Under the deck of a 240 kg vacuum pump on castors, the hot exhaust runs through a thin-walled bellows. It needs protection from below when the machine is rolled forward over thresholds.

Positions are from the cabinet's rear face, the centre line and the floor, in mm.

- Exhaust axis: 78 high. Bellows, 52 across, from 182 to 312; clamp, 70 across, at 314; then an elbow that turns up at 406. Clamp and elbow move with the pump, which settles 2 mm.
- Deck underside: 105 high, with M5 threads at ±72, 220 and 390 from the rear. Its openings above the exhaust reach ±48 and end at 438.
- Cooling air must enter from the rear, pass the exhaust and leave through these openings.
- Oil drains through the deck at 70 right, 312 from the rear, 32 wide.
- Room: ±95; from 153 forward; at least 30 above the floor.
- A threshold may carry 1,180 N, half the weight.
- 1,000 a year.

The bellows has to be shielded from knocks but still get air, so I make a tray that is open at the rear. It is laser-cut from 3 mm S235 and bent from one piece, then tumbled and powder-coated.

- **Floor.** Its underside is 35 mm above the ground. The clamp keeps 5 mm above it, which covers the 2 mm that the pump settles.
- **Nose.** The front rises at 45°, so the tray slides up over a threshold instead of catching on it.
- **Walls.** They stand 110 mm apart over the outside and enclose the deck's openings, so most of the air drawn up there has passed the exhaust.
- **Flanges.** They lie against the deck. A threshold's 1,180 N goes up the walls and presses them onto it. On the 45° nose it also pushes the tray back, with another 1,180 N, or about 2,200 N at a friction of 0.3. The four M5 screws take this push besides the tray's own weight; in class 8.8, one alone stands about 5,000 N in shear. Between 285 and 340 mm the flanges are left out, because oil comes down there.

The model, in build123d:

```python
"""Bellows guard. A skid under bellows, clamp and elbow. The cabinet's extraction draws air in at its open rear end, past them, and up through the deck."""

from build123d import *

DECK_Z = 108
DECK_T = 3
TRAY_X, TRAY_Y, TRAY_Z, TRAY_RAMP = 55, (155, 385), 35, 64  # the guard under bellows and elbow: half width, ends of its floor, underside, rise of its nose
TRAY_FLANGE_X, TRAY_FLANGES, TRAY_SCREW_X = 82, ((155, 285), (340, 440)), 72  # the oil drains between the flanges
CLEAR = {3: 3.4, 4: 4.5, 5: 5.5, 6: 6.6, 8: 9, 10: 11, 12: 13.5, 16: 18}
X, Y, Z = Vector(1, 0, 0), Vector(0, 1, 0), Vector(0, 0, 1)
CUT = Mode.SUBTRACT
SIDES = (-1, 1)
FAR = 1000


def datum(x=0, y=0, z=0):
    """Within it, features are given in the cabinet's coordinates, and the piece's origin lies at this point."""
    return Locations((-x, -y, -z))


def section_plane(axis, at):
    """The sketch plane square to an axis: (y, z) for x, (x, z) for y, (x, y) for z."""
    return {"x": Plane.YZ.offset(at), "y": Plane.XZ.offset(-at), "z": Plane.XY.offset(at)}[axis]


def push(sketch, axis, start, end, mode=Mode.ADD):
    """Extrudes a sketch along an axis."""
    way = {"x": X, "y": Y, "z": Z}[axis] * (end - start)
    add([Solid.extrude(section_plane(axis, start).from_local_coords(face), way) for face in sketch.faces()], mode=mode)


def outline(*corners):
    """A sketch through corners (u, v), or (u, v, radius) for rounded ones."""
    with BuildSketch() as sketch:
        Polygon(*[corner[:2] for corner in corners], align=None)
        for u, v, radius in (corner for corner in corners if len(corner) == 3):
            fillet(sketch.vertices().sort_by_distance((u, v, 0))[0], radius)
    return sketch.sketch


def circles(d, *places):
    with BuildSketch() as sketch, Locations(*(places or [(0, 0)])):
        Circle(d / 2)
    return sketch.sketch


def folded(axis, start, end, t, *line, radius=None):
    """Bent sheet, extruded along an axis. The line is one face with sharp corners; the metal lies to its left."""
    points, radius = [complex(*point) for point in line], radius or t
    ways = [(b - a) / abs(b - a) for a, b in zip(points, points[1:])]
    near, far = [], []
    for point, before, after in zip(points, [ways[0], *ways], [*ways, ways[-1]]):
        bend = after / before
        twin = point + 1j * t * (before + after) / (1 + bend.real)
        radii = ((), ()) if before == after else ((radius + t,), (radius,)) if bend.imag > 0 else ((radius,), (radius + t,))
        near.append((point.real, point.imag, *radii[0]))
        far.append((twin.real, twin.imag, *radii[1]))
    push(outline(*near, *far[::-1]), axis, start, end)


TRAY_SCREWS = [(side * TRAY_SCREW_X, sum(span) / 2) for span in TRAY_FLANGES for side in SIDES]

(rear_y, knee_y), top, bend = TRAY_Y, DECK_Z - 2 * DECK_T, 2 * DECK_T
nose, low = (knee_y + TRAY_RAMP, TRAY_Z + TRAY_RAMP), TRAY_Z + bend + DECK_T
with BuildPart() as guard, datum(z=TRAY_Z):
    folded("y", rear_y, knee_y - bend, DECK_T, (-TRAY_X, low), (-TRAY_X, TRAY_Z), (TRAY_X, TRAY_Z), (TRAY_X, low))
    folded("x", bend - TRAY_X, TRAY_X - bend, DECK_T, (rear_y, TRAY_Z), (knee_y, TRAY_Z), nose)
    for side in SIDES:
        x = side * TRAY_X
        push(outline((rear_y, low), (knee_y + low - TRAY_Z, low), (TRAY_FLANGES[1][1], TRAY_Z + TRAY_FLANGES[1][1] - knee_y), (TRAY_FLANGES[1][1], top - bend),
                     (rear_y, top - bend)), "x", x - side * DECK_T, x)
        for span in TRAY_FLANGES:
            folded("y", *span, DECK_T, *[(x, top - bend), (x, top), (side * TRAY_FLANGE_X, top)][::side])
    push(circles(CLEAR[6], *TRAY_SCREWS), "z", top, FAR, CUT)

result = guard.part
```
